A 10.8 kg robotic mower has to climb a 25% grass slope on two driven wheels, and this part gives each its grip. The wheel is polypropylene; its rim is 194 mm across and 32 mm wide, with a ridge 0.8 mm high and 4 mm wide round the middle. Each wheel carries up to 53 N and turns at 35 rpm with up to 8 Nm, and the mower should travel at about 0.4 m/s. The wheel arch leaves room for 231 mm. Sun, wet grass and gravel are daily conditions. Per year we need 80,000.

Smooth rubber slides on wet grass, so the tread has to dig in. I mould a weatherproof TPE straight over the polypropylene rim. The right grade bonds to it, and the rim's ridge keys the tyre sideways. At 8 Nm the joint carries only 82 N over some 19,500 mm², about 0.004 MPa.

The band is about 3 mm thick. On it stand two rows of 16 lugs, 5 mm high, which bring the tyre to 210 mm; at 35 rpm that gives 0.385 m/s. It leaves about 10 mm to the arch for mud.

The rows are offset by half a pitch, so a new lug meets the ground every 11.25°, or about 21 mm, and the wheel runs more evenly. Each lug narrows toward its tip and toward the tyre's edge. So the tool can part between the rows and draw off to both sides.

The model, in CadQuery:

```python
"""Tyre."""

import cadquery as cq

WHEEL_R = 100
WHEEL_W = 32
LUG = 5
LUGS = 16
LUG_PHASE = 14.6
RIM_R = 97

middle = WHEEL_W / 2
lug = (
    cq.Workplane("XY", origin=(0, 0, middle))
    .polyline([(WHEEL_R - 1.5, -2.2), (WHEEL_R + LUG, -1.4), (WHEEL_R + LUG, 1.4), (WHEEL_R - 1.5, 2.2)])
    .close()
    .extrude(middle - 1, taper=0.8)
)
tyre = (
    cq.Workplane("XZ")
    .polyline([
        (RIM_R - 0.3, 0),
        (WHEEL_R - 0.4, 0),
        (WHEEL_R, middle),
        (WHEEL_R - 0.4, WHEEL_W),
        (RIM_R - 0.3, WHEEL_W),
        (RIM_R, middle + 2),
        (RIM_R + 0.8, middle),
        (RIM_R, middle - 2),
    ])
    .close()
    .revolve(360, (0, 0, 0), (0, 1, 0))
)
for row, tread in enumerate((lug, lug.mirror("XY", (0, 0, middle)))):
    for k in range(LUGS):
        tyre = tyre.union(tread.rotate((0, 0, 0), (0, 0, 1), 360 / LUGS * (k + row / 2) - LUG_PHASE))

result = tyre
```
